Design the roller of a toy typewriter. It slides 12 mm and turns in 8.3 mm holes through two thin side walls, whose outer faces are 77.6 mm apart. A pressed knob, open toward the wall, sits on each end; the rims of the two knobs lie 90.2 mm apart, and each knob's 0.3 mm floor, which may be pierced, has its inner face 2.7 mm beyond its rim. In the left end sits a plastic plug 7.1 mm across, with its shoulder 2.4 mm beyond the left rim and a 3 mm peg on through the knob. A driving ring 4 mm wide, with a 7.9 mm bore and a key 1.2 mm wide, is pushed on from the right and must stop 45.1 mm from the left rim. It drives with under 1 N, but people may pull a knob with 10 N. Dry rooms; 50,000 a year.

A drawn tube would need cutting, slotting and a way to hold the knobs. A flat blank of 0.3 mm steel can carry all of that before it is curled to a tube of 8 mm, which leaves 0.3 mm of play in the walls. It is tinned bright.

The seam does useful work. It is 0.5 mm wide, and from the right end it is widened to a keyway of 1.7 mm, which ends 45.1 mm from the left rim. The ring's key runs along it and stops there, so that no gauge is needed. The open seam also lets the tube spring into the ring's slightly smaller bore. Closing the tube from 8 to 7.9 mm takes 0.31 mm out of its gaps. A keyway of 1.4 mm would shrink to 1.09 mm and jam on the key of 1.2 mm, and a seam only 0.14 mm open would shut too early at the stop. With the ring on, the keyway of 1.7 mm and the seam of 0.5 mm close to 1.39 and 0.19 mm, so the key runs freely and still can't pass the stop.

Each end has three tabs 2.2 mm wide. On the right they pass through the knob's floor and fold inward over it, with the tube's end seated against the inside. On the left the tube stops 0.5 mm short of the floor, so that its folded tabs lie between plug and knob. They reach in only 1.9 mm, which keeps them 0.45 mm clear of the peg.

CAD program (OpenSCAD, mm):

```openscad
// Platen. A curled tube along z, its seam on +x; z = 0 is the left knob's rim, and z runs to the right. From the right end the seam is widened to a keyway, whose end stops the ring.

$fn = 96;
eps = 0.001;

T = 0.3;
TAB_R = 0.1;
TYPE_W = 77.6;
PLATEN_D = 8;
PLATEN_TRAVEL = 12;
PLATEN_L = TYPE_W + PLATEN_TRAVEL + 0.6;
RING_W = 4;
KEYWAY = 1.7;  // the ring closes both by 0.31
SEAM = 0.5;
KNOB_H = 4.2;
KNOB_DISH = 1.2;

function polar(centre, radius, angle) = centre + radius * [cos(angle), sin(angle)];

BELL_X = -2;

KNOB_SEAT = KNOB_H - KNOB_DISH - T;
PLATEN_TABS = [60, 180, 300];
PLATEN_ENDS = [  // z, way along z, through, reach
    [0.5 - KNOB_SEAT, -1, 0.2, 1.9],
    [PLATEN_L + KNOB_SEAT, 1, T, 2.3]
];
RING_AT = TYPE_W / 2 + 0.3 - BELL_X + PLATEN_TRAVEL / 2 - RING_W / 2;

radius = PLATEN_D / 2;
start = PLATEN_ENDS[0][0];
end = PLATEN_ENDS[1][0];
half_seam = (SEAM / 2 / (radius - T / 2)) * 180 / PI;  // as an angle, on the sheet's middle line

// Part of a ring, open by half_seam to each side of +x.
module curl() {
    difference() {
        circle(radius);
        circle(radius - T);
        polygon([[0, 0], polar([0, 0], 2 * radius, -half_seam), polar([0, 0], 2 * radius, half_seam)]);
    }
}

// A tab that passes through a sheet along +z and is folded flat behind it, towards -x.
module tab(through, width, reach) {
    run = through + T / 2;
    bend = [run - T / 2 - TAB_R, T / 2 + TAB_R];
    step = 90 / 16;
    rotate([90, -90, 0])
        linear_extrude(width, center = true)
            polygon(concat(
                [[-eps, -T / 2]],
                [for (i = [0:16]) polar(bend, TAB_R + T, -90 + i * step)],
                [[run + T / 2, reach], [run - T / 2, reach]],
                [for (i = [0:16]) polar(bend, TAB_R, -i * step)],
                [[-eps, T / 2]]
            ));
}

module platen() {
    difference() {
        translate([0, 0, start])
            linear_extrude(end - start)
                curl();
        translate([radius - 1, -KEYWAY / 2, RING_AT])
            cube([2, KEYWAY, PLATEN_L]);
    }
    for (e = PLATEN_ENDS, a = PLATEN_TABS)
        rotate([0, 0, a])
            translate([(PLATEN_D - T) / 2, 0, e[0]])
                mirror([0, 0, e[1] < 0 ? 1 : 0])
                    tab(e[2], width = 2.2, reach = e[3]);
}

platen();
```
